The rim stores the energy that carries a small hot-air engine over its dead centres. It sits on a thin spoked disc.

Datum: the disc's front face, on the wheel's axis.

- Disc: aluminium, 77.09 mm js8 outside and 2.28 mm thick, lying behind the datum. Its outer ring reaches in to 73 mm diameter, where the openings begin; these stay clear.
- The rim must locate on the disc's front face and hold without screws or glue.
- Moment of inertia: at least 340 g cm².
- Room: 45 mm radius, 4 mm behind the datum (a column) and 5 mm in front (the piston's rod).
- Up to 350 rpm in room air, pushed by a finger with 0.3 N.
- It is the most visible part, and fingers touch it.

1,000 a year.

Inertia settles the material. In brass this ring weighs 25 g at a mean radius of about 39 mm, which gives 380 g cm². The same ring in aluminium would give about 120.

It is turned from tube, which wastes far less than solid bar. The outside is 82.5 mm across and 4 mm wide, with a 1 mm crown that blunts both outer corners for the finger.

The bore is 77 mm H8. On the js8 disc it is tight by 0.02 mm at the loosest limits and 0.11 mm at the tightest, so the press fit alone holds it. A shoulder 1 mm thick reaches in to 73 mm and stops the disc at its front face, flush with the edge of the openings. At the back a 0.3 mm chamfer leads the disc in. The rim ends 3 mm behind the datum, inside the room given.

CAD program (OpenSCAD, mm):

```openscad
// Rim. z = 0 is the shoulder that the spoke disc is pressed against; +z is the front.

$fn = 96;

EDGE = 0.3;
RIM_D = 82.5;
RIM_BORE = 73;
RIM_W = 4;
RIM_CROWN = 1;
RIM_SEAT = 77;
RIM_LIP = 1;

back = RIM_LIP - RIM_W;

// The crown is an arc across the full width that rises by RIM_CROWN.
crown_r = (pow(RIM_W / 2, 2) + pow(RIM_CROWN, 2)) / (2 * RIM_CROWN);
crown_a = asin(RIM_W / 2 / crown_r);
crown_steps = 32;

module profile() {
    polygon(concat(
        [
            [RIM_BORE / 2, RIM_LIP],
            [RIM_BORE / 2, 0],
            [RIM_SEAT / 2, 0],
            [RIM_SEAT / 2, back + EDGE],
            [RIM_SEAT / 2 + EDGE, back]
        ],
        [
            for (i = [0 : crown_steps])
                let (a = crown_a * (2 * i / crown_steps - 1))
                [RIM_D / 2 - crown_r + crown_r * cos(a),
                 RIM_LIP - RIM_W / 2 + crown_r * sin(a)]
        ]
    ));
}

rotate_extrude($fn = 360) profile();
```
